Two of these hold a toilet's seat and lid to the bowl, so plan for 80,000 a year.

Datum is the hinge axis, in mm. The bowl's deck is 8 below it. An M6 screw with a 12 mm head goes down into the deck 29 behind the axis, and owners should be able to undo it from above. The hinge pin is 8 across and 60 long, with grooves whose raised edges grip over its middle third; it must not turn or creep out. The leaves of seat and lid turn on the pin on either side of the post, which leaves 20.6 between them.

With the lid open, its hinge strap stands about 6 above the axis, over the screw.

Someone sitting on the shut lid brings 190 N down on each post. Cleaners and splashes reach it.

The pin should grip here and turn in the leaves, so the post has a plain 8.0 hole without draft, 20 long, and the pin's raised edges bite into it. Glass-filled nylon is stiff enough to keep that grip.

The width of 20 leaves 0.3 to the leaf on each side. The knuckle has a radius of 7.5, so there are 3.5 of wall over the pin. It runs straight down into the base. The lid's leaf brings its 190 N down 21 to one side, beyond the base's edge, so the screw also has to keep the post from tipping.

Behind the knuckle a foot, 4 thick, reaches back to 37 from the axis and takes the screw in a 6.6 hole at 29. The screw's head ends just above the height of the axis, below the open lid, and a driver reaches it from above when the lid is shut.

The mould splits in the post's middle plane, with pins for the two holes.

The part in CadQuery (millimetres):

```python
"""Hinge post."""

from math import cos, radians, sin, tan
import cadquery as cq

DRAFT = 1  # degrees: walls
SEAL_Z = 198
SEAL_H = 7
SEAL_SQUEEZE = 1
BOWL_Z = SEAL_Z + SEAL_H - SEAL_SQUEEZE
RIM_TOP = 227
SEAT = (188, -241, 249)
BUMPER_H = 8
RIM_Z = BOWL_Z + RIM_TOP
SEAT_Z = RIM_Z + BUMPER_H
SEAT_BOLT_Y = SEAT[1] + 470
HINGE_Y = 200
HINGE_Z = SEAT_Z
HINGE_PIN = 8
KNUCKLE_R = 7.5
POST_W = 20
POST_FOOT = 4


def make_hinge_post():
    low, bolt = RIM_Z - HINGE_Z, SEAT_BOLT_Y - HINGE_Y
    knuckle = [(KNUCKLE_R * cos(radians(a)), KNUCKLE_R * sin(radians(a))) for a in (-25, 82.5, 190)]
    outline = (
        cq.Workplane("YZ")
        .moveTo(*knuckle[0])
        .threePointArc(knuckle[1], knuckle[2])
        .lineTo(-5.5, low)
        .lineTo(bolt + 8, low)
        .lineTo(bolt + 8, low + POST_FOOT)
        .lineTo(KNUCKLE_R + 2, low + POST_FOOT)
        .close()
        .val()
    )
    # each half narrows from the middle to its end face, with sharp corners
    end = outline.offset2D(-POST_W / 2 * tan(radians(DRAFT)), "intersection")[0]
    end = end.moved(cq.Location((POST_W / 2, 0, 0)))
    half = cq.Workplane(obj=cq.Solid.makeLoft([outline, end]))
    return (
        half.mirror("YZ", union=True)
        .copyWorkplane(cq.Workplane("YZ"))
        .circle(HINGE_PIN / 2)
        .cutThruAll()
        .copyWorkplane(cq.Workplane("XY", origin=(0, bolt, low)))
        .circle(6.6 / 2)
        .cutThruAll()
    )


result = make_hinge_post()
```
